The right leaf of a double door on an exhausted acid cabinet carries a glove port, and the operator watches the work through it. x is from the cabinet's left side, z from the floor.

- Room: x = 409 (middle of the gap to the other leaf) to 788, z = 434 to 1828, right corners of radius 37. The seat lies 10 mm behind the front face; its gasket is squeezed to 2. Along the meeting edge the seat is a steel-cored bar on the other leaf, which laps this one by 15 mm.
- Hinge axis x = 787; hinges at z = 601, 1131 and 1661, each with two M5 screws 24 apart, 20 from the axis.
- Glove port at (618, 1496): sleeve 220, flange 274, eight M5 on a 240 circle, O-ring 256 x 3 under the flange. Pushed with 100 N.
- Latch at (464, 1131): spigot 69.7, three countersunk M4 on an 88 circle, from inside.
- Switch tag at (525, 1794): two M4, 30 apart.
- Air enters through a baffle box behind (598, 526), 204 wide and 8 deep inside, and open below. Its rear plate has fourteen holes of 15 in two rows, 30 apart in the row and 38 from row to row.
- 20 a year.

The leaf must be clear and withstand acid fumes: tinted PVC sheet. Of the 10 mm seat the gasket takes 2, so an 8 mm sheet lies flush.

It measures 376 x 1390 mm, which leaves 1 mm to the middle of the gap and 2 mm at the other edges. The hinge side has corners of radius 35 to follow the frame; the meeting edge is square, so that the two leaves close without a notch.

The port hole is 220.5 mm. Round it, outside the screws, runs a groove 4 mm wide and 2.3 deep in the outer face: the 3 mm cord is squeezed, and fumes that pass the screw holes stop there.

Fourteen holes of 15 mm in two rows let the air into the baffle box. Holes rather than one window keep the sheet stiff and hands out. With fourteen holes in its rear plate, in line with these, the box is no baffle: acid can splash straight out at the operator. The box's designer is therefore asked for a rear plate without holes, 228 x 128 x 4 mm, and the leaf must not go into use in front of the pierced one. Behind a blind plate the air goes in through the open foot of the box, 204 x 8 mm, which is 1632 mm² against 2474 in the holes, so the foot sets the flow. The leaf's holes suit that plate as they are: their lowest edge is 37.5 mm above the foot, and a splash from below has no straight way out through an 8 mm gap and an 8 mm sheet.

The groove is routed first; then the sheet is turned, because the latch screws are countersunk from inside.

The model, in build123d:

```python
"""Right leaf. The origin is the middle of its outer face, at x = 598 and z = 1131 in the cabinet; here x runs to the right, y up and z out toward the operator."""

import math
from build123d import *

CUT = Mode.SUBTRACT
RIGHT = (1, 0, 0)
BACK = (0, 1, 0)
UP = (0, 0, 1)


def mid(pair):
    return (pair[0] + pair[1]) / 2


def span(pair):
    return pair[1] - pair[0]


def about(centre, size):
    return centre - size / 2, centre + size / 2


def row(count, pitch, centre=0):
    return [centre + (k - (count - 1) / 2) * pitch for k in range(count)]


def polar(r, angles):
    return [(r * math.cos(math.radians(a)), r * math.sin(math.radians(a))) for a in angles]


def grid(us, vs):
    return [(u, v) for u in us for v in vs]


SEAL_GROOVE = 2.3  # for a cord of 3
PANE, DOOR_GAP, LAP, DOOR_R = 8, 2, 14, 35
DRUM_DOOR_X, DRUM_DOOR_Z = (32, 786), (436, 1826)
RIGHT_LEAF_X = (mid(DRUM_DOOR_X) + DOOR_GAP / 2, DRUM_DOOR_X[1])
DRUM_HINGES = row(3, 530)
HINGE_SCREW = 20
HINGE_PITCH = 24
VENT_RISE = 90
VENT_HOLES, VENT_HOLE_D = grid(row(7, 30), row(2, 38)), 15
TAB = (46, 32)
TAB_SCREWS = row(2, 30)
TAB_X = (342, 525, 962)
TAB_DROP = LAP + 2 + TAB[1] / 2
LATCH_X = (464, 888)
LATCH_HOLE = 70
LATCH_SCREWS = polar(44, (0, 120, 240))
PORT_X, PORT_Z = row(2, 418, mid(DRUM_DOOR_X)), 1496
SLEEVE_D = 220
PORT_HOLE = SLEEVE_D + 0.5
PORT_SCREWS = polar(120, range(0, 360, 45))
PORT_SEAL = (256, 3)


def at(point, way=UP, x=None):
    """The place whose z axis runs from the point along the way."""
    return Location(Plane(point, x_dir=x or (BACK if abs(way[0]) > 0.9 else RIGHT), z_dir=way))


def pad(xs, ys, zs, r=0, mode=Mode.ADD, plane=Plane.XY):
    """A rectangle with corner radius r, extruded through zs."""
    with BuildSketch(plane.offset(zs[0])) as outline:
        with Locations((mid(xs), mid(ys))):
            RectangleRounded(span(xs), span(ys), r) if r else Rectangle(span(xs), span(ys))
    extrude(outline.sketch, span(zs), dir=plane.z_dir, mode=mode)


def slab(width, height, zs, r=0, mode=Mode.ADD):
    pad(about(0, width), about(0, height), zs, r, mode)


def figure(sketch, corners, r=0):
    """Inside the sketch, a polygon with corner radius r. A corner's third value is a radius of its own."""
    with BuildLine(mode=Mode.PRIVATE) as outline:
        Polyline(*[corner[:2] for corner in corners], close=True)
    make_face(outline.edges())
    for u, v, *own in corners:
        if own or r:
            fillet(sketch.vertices().sort_by_distance((u, v, 0))[0], own[0] if own else r)


def discs(d, points, zs, mode=Mode.ADD, plane=Plane.XY):
    with BuildSketch(plane.offset(zs[0])) as circles:
        with Locations(*points):
            Circle(d / 2)
    extrude(circles.sketch, span(zs), dir=plane.z_dir, mode=mode)


def holes(d, points, zs, plane=Plane.XY):
    discs(d, points, zs, CUT, plane)


def sunk_holes(size, points, z, way, depth):
    """Clearance holes for ISO 10642 screws, which go in along the way."""
    with Locations(*[at((u, v, z), tuple(-c for c in way)) for u, v in points]):
        CounterSinkHole({4: 4.5, 5: 5.5, 6: 6.6, 8: 9}[size] / 2, 1.12 * size, depth, 90)


def turned(profile, mode=Mode.ADD, place=Location()):
    """A closed profile of (radius, z), revolved about the z axis of the place."""
    with BuildSketch(Plane(place * Location(Plane.XZ))) as section:
        figure(section, profile)
    revolve(section.sketch, Axis(place), mode=mode)


def ring(outside, inside, zs, mode=Mode.ADD, place=Location()):
    turned([(inside / 2, zs[0]), (outside / 2, zs[0]), (outside / 2, zs[1]), (inside / 2, zs[1])], mode, place)


def hinge_holes(edge, side, heights, zs, middle=0, d=5):
    """For the hinge leaves on one side of a door's edge: tapped M5 in a wall, clear in a pane."""
    holes(d, [(edge + side * HINGE_SCREW, middle + h + v) for h in heights for v in row(2, HINGE_PITCH)], zs)


def pane(us, vs, r, side, hinges, square_edge=False):
    """The sheet of a door that hangs on its left (side -1) or right (1) edge."""
    slab(span(us), span(vs), (-PANE, 0), r)
    if square_edge:
        pad(sorted((0, -side * span(us) / 2)), about(0, span(vs)), (-PANE, 0))
    hinge_holes(side * (span(us) + DOOR_GAP) / 2, -side, hinges, (-PANE, 0), d=5.5)


def front_door_holes(us, vs, tab_x):
    holes(VENT_HOLE_D, [(u, v + VENT_RISE - span(vs) / 2) for u, v in VENT_HOLES], (-PANE, 0))
    holes(4, [(tab_x - mid(us) + u, span(vs) / 2 - TAB_DROP) for u in TAB_SCREWS], (-PANE, 0))


def port_holes(x):
    z = PORT_Z - mid(DRUM_DOOR_Z)
    holes(PORT_HOLE, [(x, z)], (-PANE, 0))
    holes(5.5, [(x + u, z + v) for u, v in PORT_SCREWS], (-PANE, 0))
    ring(sum(PORT_SEAL) + 4, sum(PORT_SEAL) - 4, (-SEAL_GROOVE, 0), CUT, Pos(x, z))


def latch_holes(x):
    holes(LATCH_HOLE, [(x, 0)], (-PANE, 0))
    sunk_holes(4, [(x + u, v) for u, v in LATCH_SCREWS], -PANE, UP, PANE)


with BuildPart() as part:
    pane(RIGHT_LEAF_X, DRUM_DOOR_Z, DOOR_R, 1, DRUM_HINGES, True)
    front_door_holes(RIGHT_LEAF_X, DRUM_DOOR_Z, TAB_X[1])
    port_holes(PORT_X[1] - mid(RIGHT_LEAF_X))
    latch_holes(LATCH_X[0] - mid(RIGHT_LEAF_X))

result = part.part
```
